The visible outside of a toy robot's left arm, which is also the front fender, door and mirror of a blue sports car.

Positions with the arm out; x left, y rear, z up (mm).
- An inner wheel cover is fixed to it by two 2.2 screws from inside, at y -46 and -37, z 142. The contact plane is x 76.5. Over the screws the cover has a shelf, from z 144.5 to 146.9, which reaches out to x 82 at the front screw and x 78.2 at the rear one.
- The front wheel turns about y -70, z 143. Its tyre is 32 across and reaches from x 70.6 to 83.1. It must stay visible.
- Room: y -95 to 10, z 130 to 175, and no further out than x 90.
- As a car, it has to look like one flank with the panels before and behind it.
- Load: 10 N up or down, as far back as y -13.
- Visible surface, no sink marks; 200,000 a year.

Appearance rules here. The door is a shell of blue ABS, 1.4 mm thick, injection moulded with a polished cavity on the outside. The bosses form on the core, so no ejector marks show.

The skin runs from the sill up over the shoulder, which stiffens it. The wheel arch leaves 1.2 mm round the tyre and has a raised lip. Shallow steps and creases follow the flank, and the mirror stands on a short stalk in the same piece, out to x 87. Solid, the mirror would be up to 3.8 mm thick and its stalk 2.9 mm, and both would sink. So the mirror's inner end is flat, at x 80.5, and a hole 1.2 mm wide is cored from there to x 85.5. A groove as wide, open to the inside, runs from the hole down the stalk to z 163, and leaves 1.2 mm at the stalk's outer face. The tab at the fender's front edge would be 2.9 mm thick too. It is cut back from inside to x 80.1, which leaves 1.4 mm. The skin's edge behind it is cut back as far, or it would be an undercut.

Two bosses, 4.4 mm across, reach inward to x 76.5, with pilot holes of 1.7 mm for the screws. They stand only 9 mm apart, so a load at the rear end twists them. One rib joins the bosses, and two more run back from the rear one to y -15, getting lower on the way. The ribs are 0.65 mm thick at their free edge and, with draft, 0.8 mm at the skin. A 1.4 mm skin bears about that much without a mark. Ribs of 1.9 mm at the boss and 1.2 mm further off would be stiffer, but would leave sink marks on the polished face, which the brief forbids. The pilot holes run on to x 83.3, which leaves 1.2 mm, so that there is no lump under them. The bosses' own walls are 1.5 mm at the skin, and on its full thickness they would mark it too. So round the foot of each, a ring of the skin 7 mm across is thinned to 1 mm from inside, and a rib of 0.8 mm runs from the boss down to z 137, to carry its load past the ring. The rear boss can spare the ribs' thickness: 10 N at y -13 puts 10 x 33 / 9 = 37 N on it, which bends its root to 26 MPa, and ABS yields at about 40 MPa. Whether the bosses still leave faint sink marks, and whether the thinned skin round them holds at 10 N, is to be tested.

The model, in CadQuery:

```python
"""Left door. Front fender, door and mirror."""

import math
import cadquery as cq

SKIN, RIB = 1.4, 0.65  # body panels, and the free edge of the ribs behind them; with draft these are 0.8 at the skin
DRAFT = 1.0
RIB_DRAFT = 0.6
BOSS = 4.4
PILOT = 1.7
PILOT_DEPTH = 6.8  # leaves 1.2 of the skin
FRONT_AXLE = (-70.0, 143.0)
DOOR_SCREWS, DOOR_SEAT = [(-46.0, 142.0), (-37.0, 142.0)], 76.5
TYRE_D = 32.0
DOOR_LINES = [  # from the sill upward
    [(85, -88, 128), (85, -82, 128), (85, -70, 128), (85, -55, 128), (85, -44, 128), (85, -22, 128), (85, 8, 128)],
    [(84.5, -88, 131), (84.5, -83, 139), (84.5, -70, 142), (84.5, -55, 142), (84.5, -44, 142), (84.5, -22, 142.5), (84.5, 8, 143.5)],
    [(84.5, -88.5, 134), (84.5, -84.5, 145), (84.5, -70, 147), (84.5, -55, 147), (84, -44, 146.5), (83, -22, 146.5), (82.5, 8, 147.5)],
    [(84, -89.5, 138), (84, -86, 153.5), (84, -70, 162.5), (84.5, -55, 161), (84, -44, 160.5), (83.5, -22, 163.5), (82.5, 8, 168.5)],
    [(79.5, -91.5, 138), (78.5, -88, 155.5), (76.5, -70, 165.5), (76.5, -56, 164.5), (77, -45, 163.5), (75, -22, 167.5), (73.5, 8, 172.5)]]


def polar(centre, r, angle):
    return centre[0] + r * math.cos(math.radians(angle)), centre[1] + r * math.sin(math.radians(angle))


def bearing(a, b):
    return math.degrees(math.atan2(b[1] - a[1], b[0] - a[0]))


def strip(a, b, width):
    """A bar from a to b."""
    across = bearing(a, b) + 90
    return [polar(a, width / 2, across), polar(a, -width / 2, across), polar(b, -width / 2, across), polar(b, width / 2, across)]


def prism(plane, outline, start, length):
    """An outline extruded along the plane's normal, from start."""
    return cq.Workplane(plane).workplane(offset=start).polyline(outline).close().extrude(length)


def closed(faces):
    return cq.Solid.makeSolid(cq.Shell.makeShell(faces)).fix()


def facet(corners):
    """A flat face through the corners, or a twisted one through four."""
    a, b, c, d = (corners + corners[:1])[:4]
    if len(corners) != 4 or abs((b - a).cross(c - a).normalized().dot(d - a)) < 1e-7:
        return cq.Face.makeFromWires(cq.Wire.makePolygon(corners, close=True))
    return cq.Face.makeRuledSurface(cq.Edge.makeLine(a, b), cq.Edge.makeLine(d, c))


def drafted(outline, start, end, draft):
    """A counterclockwise outline extruded along x from start to end; it narrows on the way."""
    inset = (end - start) * math.tan(math.radians(draft))
    near, far = [cq.Vector(start, *p) for p in outline], []
    for a, b, c in zip(outline[-1:] + outline[:-1], outline, outline[1:] + outline[:1]):
        before, after = bearing(a, b), bearing(b, c)
        reach = inset / math.cos(math.radians(after - before) / 2)
        far.append(cq.Vector(end, *polar(b, reach, (before + after) / 2 + 90)))
    walls = [facet([near[i - 1], near[i], far[i], far[i - 1]]) for i in range(len(outline))]
    return cq.Workplane(obj=closed([facet(near), facet(far)] + walls))


def rod(centre, d, start, end, draft):
    """A round along x, of diameter d at start; it narrows toward end."""
    long = end - start
    cone = cq.Solid.makeCone(d / 2, d / 2 - long * math.tan(math.radians(draft)), long, cq.Vector(start, *centre), cq.Vector(1, 0, 0))
    return cq.Workplane(obj=cone)


def stations(lines):
    """One parameter for each point along a set of lines, by their mean length."""
    run = [0.0]
    for k in range(1, len(lines[0])):
        run.append(run[-1] + sum(math.dist(line[k - 1], line[k]) for line in lines) / len(lines))
    return run


def door_skin(wall=SKIN):
    """The door's panel: its outside is ruled from crease line to crease line, and its inside lies one wall behind."""
    outer = [[cq.Vector(*p) for p in line] for line in DOOR_LINES]
    count, long = len(outer), len(outer[0])

    def behind(i, k):
        p = outer[i][k]
        normals = [((outer[i + a][k] - p) * a).cross((outer[i][k + b] - p) * b).normalized() for a in (1, -1) for b in (1, -1) if 0 <= i + a < count and 0 <= k + b < long]
        mean = sum(normals, cq.Vector()).normalized()
        return p + mean * (wall * len(normals) / sum(n.dot(mean) for n in normals))

    ring = outer + [[behind(i, k) for k in range(long)] for i in reversed(range(count))]
    curves = [cq.Edge.makeSpline(line, parameters=stations(DOOR_LINES)) for line in ring]
    faces = [cq.Face.makeRuledSurface(a, b) for a, b in zip(curves, curves[1:] + curves[:1])]
    faces += [facet([ring[i][k], ring[i + 1][k], ring[-i - 2][k], ring[-i - 1][k]]) for i in range(count - 1) for k in (0, -1)]
    return cq.Workplane(obj=closed(faces))


skin, half_skin, thin_skin = door_skin(), door_skin(SKIN / 2), door_skin(1.0)


def standing(body):
    """The part of a body that stands on the inside of the skin."""
    return body.cut(half_skin).solids("<X")


def embossed(outline, high):
    """A layer that follows the skin's outside within the outline, so high above it."""
    return skin.translate((high, 0, 0)).intersect(prism("YZ", outline, 70, 20))


def pane(x, u0, u1, v0, v1, r):
    """A rounded rectangle across x."""
    return (
        cq.Workplane("YZ", origin=(x, 0, 0))
        .moveTo(u0 + r, v0)
        .lineTo(u1 - r, v0)
        .tangentArcPoint((r, r))
        .lineTo(u1, v1 - r)
        .tangentArcPoint((-r, r))
        .lineTo(u0 + r, v1)
        .tangentArcPoint((-r, -r))
        .lineTo(u0, v0 + r)
        .tangentArcPoint((r, -r))
        .close()
        .val()
    )


y, z = FRONT_AXLE
r = TYRE_D / 2 + 1.2
outline = [(-98, 138.6), (-60, 138.6), (-60, 133.3), (-52, 133.8), (-43, 134.2), (-41, 135.5), (-10.5, 138), (-12, 140.5), (-9.5, 143.5), (-14, 146.7), (-4, 160), (6, 169), (6.5, 180), (-98, 180)]
arch = prism("YZ", [(y - r, 120), (y + r, 120), (y + r, z + r), (y - r, z + r)], 81, 9).edges("|X and >Z").fillet(r - 0.5)
tab = [(-91.5, 133.6), (-89.3, 133.6), (-89.3, 138.7), (-89.8, 146), (-92.7, 146), (-92.7, 139), (-91.5, 138.5)]
stalk = prism("XZ", [(76.6, 162.9), (80.6, 161.2), (83.2, 169), (80.3, 169)], 40, 10).intersect(
    prism("XY", [(76, -45), (84, -44.1), (84, -41.9), (76, -41.4)], 160, 10))
glass = cq.Solid.makeLoft([
    pane(80.5, -44.8, -41.2, 167.7, 171, 1.4),
    pane(82, -45, -41, 167.6, 171.4, 1.6),
    pane(85.5, -44.6, -41.2, 167.9, 171, 1.4),
    pane(87, -43.7, -41.7, 168.4, 170, 0.7),
], True)
# The mirror's hole and the stalk's groove, open to the inside
hollow = prism("XZ", [(75, 162.9), (79.9, 163), (81.85, 168.75), (85.5, 168.85), (85.5, 170), (75, 170.1)], 40, 6).intersect(
    prism("XY", [(75, -43.7), (86, -43.6), (86, -42.5), (75, -42.4)], 160, 12))
fading = prism("XY", [(DOOR_SEAT, -50), (DOOR_SEAT, -31), (80.5, -5), (92, -5), (92, -50)], 130, 40)

# Lip of the wheel arch, sill, crease of the flank, step on the fender, side marker
lip = prism("YZ", [(y - 6, z + r + 1.3), (y + r + 2.4, z + r + 1.3), (y + r + 2.4, 130), (y + 10, 130)], 82.9, 7.1).edges(">(0,1,1)").fillet(r)
sill = embossed([(-49.5, 130), (-8, 130), (-8, 139.6), (-49.5, 136.4)], 0.6)
crease = embossed([(-47, 148), (-13, 151), (-11.5, 153), (-47, 148.8)], 0.3)
step = skin.translate((0, 0, 0.6)).intersect(prism("XY", [(74, -73), (82.5, -73), (82.5, -52), (74, -50)], 158, 22))
marker = embossed([(-86, 150.6), (-83.5, 151.2), (-85.7, 152)], 0.3).cut(skin.translate((-0.3, 0, 0)))
part = (
    skin.union(skin.translate((0.4, 0, 0)).intersect(lip))
    .union(sill)
    .union(crease)
    .union(step)
    .cut(marker)
    .intersect(drafted(outline, 70, 90, DRAFT))
    .cut(arch)
)

part = part.union(prism("YZ", tab, 78.6, 2.9)).union(stalk).union(cq.Workplane(obj=glass)).cut(hollow)
# This cuts back the tab, and the skin's edge behind it
part = part.cut(cq.Workplane(origin=(70, -95, 130)).box(10.1, 8, 16.2, centered=False))

# Against sink, the skin is thinned in a ring round each boss
for c in DOOR_SCREWS:
    part = part.cut(rod(c, BOSS + 2.8, DOOR_SEAT, 90, DRAFT).cut(thin_skin).solids("<X"))
for c in DOOR_SCREWS:
    part = part.union(standing(rod(c, BOSS, DOOR_SEAT, 94, -DRAFT)))

a, b, c, d = strip(DOOR_SCREWS[1], (-15, DOOR_SCREWS[1][1]), 2.6)
for ends in (DOOR_SCREWS, (a, d), (b, c), *((s, (s[0], 137)) for s in DOOR_SCREWS)):  # ribs; the last two run down past the rings
    part = part.union(standing(drafted(strip(*ends, RIB), DOOR_SEAT + 0.1, 90, -RIB_DRAFT).intersect(fading)))

pilots = cq.Workplane("YZ", origin=(DOOR_SEAT, 0, 0)).pushPoints(DOOR_SCREWS).circle(PILOT / 2).extrude(PILOT_DEPTH)
result = part.cut(pilots)
```
